A vacuum pump's cast frame has a spare G1/8 port in its side that must stay shut, tight even for helium, until someone needs it. The port opens in a flat face with a recess 13.6 mm wide and 1.15 mm deep for a 10 × 1.5 mm O-ring, and the wall behind that face is 6.4 mm thick, with a moving bellows beyond it. During assembly a plastic cover slides past, 3.4 mm above the face; afterwards the part must come out with a hand tool through a 21 mm hole in that cover. Room air presses it inward with about π/4 × 13.6² × 0.1 = 15 N, and one is needed for each of 3,000 pumps a year.

The load is slight and only pushes the plug onto its seat, so what matters is that it seals and stays low. It is turned from 6061-T6, milled to a hexagon and tumbled.

The head is 3 mm high, which leaves 0.4 mm under the cover as it slides past. The head itself is the hexagon. At 14 mm across flats it is the smallest whole size that still covers the 13.6 mm recess. Its corners are turned down to 16 mm, and a socket spanner can reach it through the 21 mm hole.

The head's flat underside squeezes the O-ring from 1.5 to 1.15 mm, or 23%, and the thread only has to hold the plug down.

The G1/8 thread ends 6 mm below the head, inside the 6.4 mm wall, so nothing sticks out towards the bellows. A relief 1.4 mm long under the head lets it seat fully.

CAD program (OpenSCAD, mm):

```openscad
// Port plug. A socket reaches its hexagon through the hole in the cover.

$fn = 96;

G18 = [9.728, 0.907, 10];
PLUG_D = 16;
PLUG_H = 3;
PLUG_AF = 14;
PLUG_L = 6;
VALVE_DEPTH = 22;

// A solid of revolution about z, from [diameter, z] points.
module turned(profile) {
    rotate_extrude()
        polygon([for (p = profile) [p[0] / 2, p[1]]]);
}

// Profile of a port's male thread and its relief, up from the shoulder at z = 0.
function spigot(thread, length) =
    let (
        d = thread[0],
        pitch = thread[1],
        root = round(10 * (d - 1.45 * pitch)) / 10,
        relief = round(10 * 1.5 * pitch) / 10
    )
    [[root, 0], [root, relief], [d, relief], [d, length - (d - root) / 2], [root, length]];

module hexagon(across) {
    circle(d = across / cos(30), $fn = 6);
}

nose = [[0, PLUG_L]];

intersection() {
    turned(concat(
        [[0, -PLUG_H], [PLUG_AF, -PLUG_H], [PLUG_D, 0.5 - PLUG_H], [PLUG_D, 0]],
        spigot(G18, PLUG_L),
        nose
    ));
    linear_extrude(height = 2 * VALVE_DEPTH, center = true)
        hexagon(PLUG_AF);
}
```
